We need a vessel for thermal cycling that takes 100 µL of reaction mix, 300 µL in all, and doesn't bind DNA or enzymes. z runs up its axis from the tip, on which it also stands.

- Cycler pocket: 6.0 mm at z 11, 17° included, closing downwards. Heat should cross in about 1 s.
- Carrier: a polycarbonate deck, z 18.35 to 20.10. Opening 6.3 mm at the top, 6.4 at z 18.60, 7.1 at 18.35. Bead on top, 7.5 mm at its foot, 6.8 to 6.6 on its 0.2 mm high crest. Four diagonal keyways, 0.5 mm wide, 6.8 mm across, up to z 19.55. Stay within 8.7 mm at both faces.
- Strip cap: 5.5 mm mouth, 30 N push.
- Film: flat ring at z 20.75, 2.5 N pull.
- Spinning: the deck presses down with 5 N.

It must neither turn nor come out. Range -80 to 105 °C; 192 million a year.

Polypropylene is the safe surface for DNA and enzymes, but it doesn't bond to polycarbonate, so shape must hold the vessel. A 7.7 mm rim above the deck and a 7.1 mm shoulder below it can't pass a 6.3 mm opening. I therefore injection-mould the vessel in place, where it also fills the keyways and takes the bead's form. As it shrinks, the rim closes onto the bead.

The cone wall is 0.25 mm, which heat crosses in about 0.6 s, up to the level of 100 µL. The barrel above is about 0.43 mm thick, to back up the cap. To the deck's top the vessel holds about 330 µL.

The gate is at the tip, so melt rises evenly round the core pin. The tip is 0.5 mm thick, slower to heat, less a 0.1 mm recess that keeps the scar off the bench. The rim's outer edge is rounded at 0.4 mm, leaving a flat ring about 0.5 mm wide for film. The mouth has a lead-in.

CAD program (build123d, mm):

```python
"""Well. Holds 330 microlitres to the level of the deck. One even wall runs up barrel and neck, and over the bead."""

from math import cos, radians, sin, tan
from build123d import *

HEIGHT = 20.75  # standard profile
RIM_H = 0.6  # above the deck
WALL = 1.8  # deck; thinner by MARK_DEPTH round the well
DRAFT = 1
SEAT_D, SEAT_LOW_D = 6.3, 6.4  # at the top of the deck and at the countersink
SEAT_EDGE = 0.15  # breaks its upper edge
SINK_H = 0.25  # countersink at its lower edge, which centres the shoulder
BEAD_D, BEAD_TOP_D, BEAD_H = 7.5, 6.8, 0.2  # under the rim
KEYS, KEY_W, KEY_DEPTH, KEY_H = 4, 0.5, 0.25, 1.2  # open below
MARK_DEPTH = 0.05
LAND_D = 8.7  # the second mould shuts on this ring round each well
CONE_D, CONE_ANGLE, CONE_H = 6, 17, 11
CONE_WALL = 0.25  # up to the level of 100 microlitres
TIP_WALL = 0.5  # thicker at the gate
RECESS_D, RECESS_DEPTH, TIP_GATE_D = 1, 0.1, 0.6  # keeps the gate's scar off the bench
BARREL_D = 6.3
RIM_D, RIM_R = 7.7, 0.4
MOUTH_D = 5.5  # takes 0.2 mL strip caps
BORE_LOW_D = 5.1  # where the bore meets the cone
LEAD_IN_W, LEAD_IN_H = 0.15, 0.5
SHOULDER_D, SHOULDER_H, SHOULDER_ROOT_H = 7.1, 0.2, 0.25  # locks the well under the deck
COLLAR_DRAFT = 5  # on the edges of rim and shoulder
DECK_Z = HEIGHT - RIM_H
LAND_Z = DECK_Z - MARK_DEPTH
UNDER_Z = DECK_Z - WALL
NECK_H = LAND_Z - UNDER_Z
NECK_Z = UNDER_Z + NECK_H / 2
SECTION = Plane.XZ.shift_origin((0, 0, -NECK_Z))  # through a well, with heights from its tip


def seat():
    """The ring of deck that a well is moulded round, out to the edge of its land. Its origin is the well's."""
    with BuildPart() as ring:
        with BuildSketch(SECTION):
            Polygon((SEAT_LOW_D / 2, UNDER_Z + SINK_H), (SHOULDER_D / 2, UNDER_Z),  # countersink
                    (LAND_D / 2, UNDER_Z), (LAND_D / 2, LAND_Z),  # land
                    (BEAD_D / 2, LAND_Z), (BEAD_TOP_D / 2, LAND_Z + BEAD_H),  # bead
                    (SEAT_D / 2 + SEAT_EDGE, LAND_Z + BEAD_H), (SEAT_D / 2, LAND_Z), align=None)
        revolve(axis=Axis.Z)
        with BuildSketch(Plane.XY.offset(-NECK_H / 2)):
            with PolarLocations(SEAT_D / 2, KEYS, start_angle=45):
                Rectangle(2 * KEY_DEPTH, KEY_W)
        extrude(amount=KEY_H, taper=DRAFT, mode=Mode.SUBTRACT)
    return ring.part


def vessel():
    """A well with the groove for its seat still filled. Its origin is the middle of its neck."""
    half, lean = radians(CONE_ANGLE / 2), tan(radians(COLLAR_DRAFT))
    apex = CONE_H - CONE_D / 2 / tan(half)
    inner_apex = apex + CONE_WALL / sin(half)
    rim_edge = (RIM_D / 2 - (HEIGHT - LAND_Z) * lean, HEIGHT)

    def tip_edge(apex_z, bottom_z):
        """Where a round tip that ends at bottom_z runs into its cone."""
        radius = (bottom_z - apex_z) * sin(half) / (1 - sin(half))
        return radius * cos(half), bottom_z + radius * (1 - sin(half))

    outer_tip, inner_tip = tip_edge(apex, 0), tip_edge(inner_apex, TIP_WALL)
    with BuildPart() as body:
        with BuildSketch(SECTION) as section:
            with BuildLine():
                Polyline((0, TIP_WALL), (0, RECESS_DEPTH), (TIP_GATE_D / 2, RECESS_DEPTH), (RECESS_D / 2, 0))
                TangentArc(outer_tip, (RECESS_D / 2, 0), tangent=(-sin(half), -cos(half)))
                Polyline(
                    outer_tip, (CONE_D / 2, CONE_H), (BARREL_D / 2, UNDER_Z - SHOULDER_ROOT_H),  # cone, barrel
                    (SHOULDER_D / 2 - SHOULDER_H * lean, UNDER_Z - SHOULDER_H), (SHOULDER_D / 2, UNDER_Z),
                    (RIM_D / 2, NECK_Z), (RIM_D / 2, LAND_Z), rim_edge,  # within the deck, rim
                    (MOUTH_D / 2 + LEAD_IN_W, HEIGHT), (MOUTH_D / 2, HEIGHT - LEAD_IN_H),  # mouth
                    (BORE_LOW_D / 2, inner_apex + BORE_LOW_D / 2 / tan(half)), inner_tip)  # bore
                TangentArc((0, TIP_WALL), inner_tip, tangent=(1, 0))
            make_face()
            fillet(section.vertices().sort_by_distance(rim_edge)[0], RIM_R)
        revolve(axis=Axis.Z)
    return body.part


with BuildPart() as well:
    add(vessel())
    add(seat(), mode=Mode.SUBTRACT)

result = well.part
```
